- Job: this crank lifts a bean pot, which hangs level from its lower end, and then tips it. One a year.
- Datum: the pot's hanging axis. The drive spindle is parallel to it, 62 mm above. Its flange is 32 mm across, has four M4 threads on a 16 mm square, and bears on the crank's rear face.
- On the front face, at the datum, stands a stub axle with a 14.4 mm foot, bored for an M4 screw.
- The pot's arm is 44 mm wide, centred on the datum, and ends 24 mm above it, with corners of 3 mm radius. When the crank has turned 135° from hanging, a round trip on the crank's front must meet the arm's edge. The trip is 8 mm across, bored for M4.
- Load: pot, heater and beans, 1.2 kg, 89 mm in front of the crank.
- Steam, splashed beans, wet cleaning.

The crank is a flat bar between two axes, so it is laser cut from 304 sheet. Stainless steel bears the steam, and a PTFE coat lets dried beans wipe off.

The trip's place follows from the arm. At contact its centre is 22 + 4 = 26 mm from the arm's middle line, so it sits 26 / sin 135° = 36.8 mm from the datum, toward the spindle. On its way there it clears the arm's top corner by 1.4 mm.

Stub axle and trip are each held by one M4 screw from the front, into threads in the crank itself. That sets the thickness: 4 mm gives one diameter of thread and leaves the rear face free of nuts.

The pot's overhang gives 1.2 × 9.81 × 0.089 = 1.0 N m. At the stub's thread, the narrowest section, that is about 20 MPa.

The outline widens from 24 mm at its lower end to 38 mm at the top, where it backs the whole flange. All corners have an 8 mm radius.

CAD program (OpenSCAD, mm):

```openscad
// Pot crank.

$fn = 96;

M4_CLEAR = 4.5;
SLED_T = 4;
HUB_FLANGE = 44;
CRANK_R = 62;
POT_LIFT = 135;
TRIP_D = 8;
TRIP_R = (HUB_FLANGE + TRIP_D) / 2 / sin(POT_LIFT);
eps = 0.01;

function grid(a, b, x = 0, y = 0) =
    [for (i = [-1, 1], j = [-1, 1]) [x + i * a / 2, y + j * b / 2]];

module outline(points, radius = 0) {
    offset(r = radius) offset(delta = -radius) polygon(points);
}

module holes(places, d, depth) {
    for (p = places)
        translate([p.x, p.y, -eps])
            cylinder(d = d, h = depth + 2 * eps);
}

FLANGE_HOLES = grid(16, 16);

module crank() {
    difference() {
        linear_extrude(SLED_T)
            outline([[-12, -12], [12, -12], [19, CRANK_R + 18], [-19, CRANK_R + 18]], 8);
        holes([[0, 0], [0, TRIP_R]], 4, SLED_T);
        translate([0, CRANK_R, 0])
            holes(FLANGE_HOLES, M4_CLEAR, SLED_T);
    }
}

crank();
```
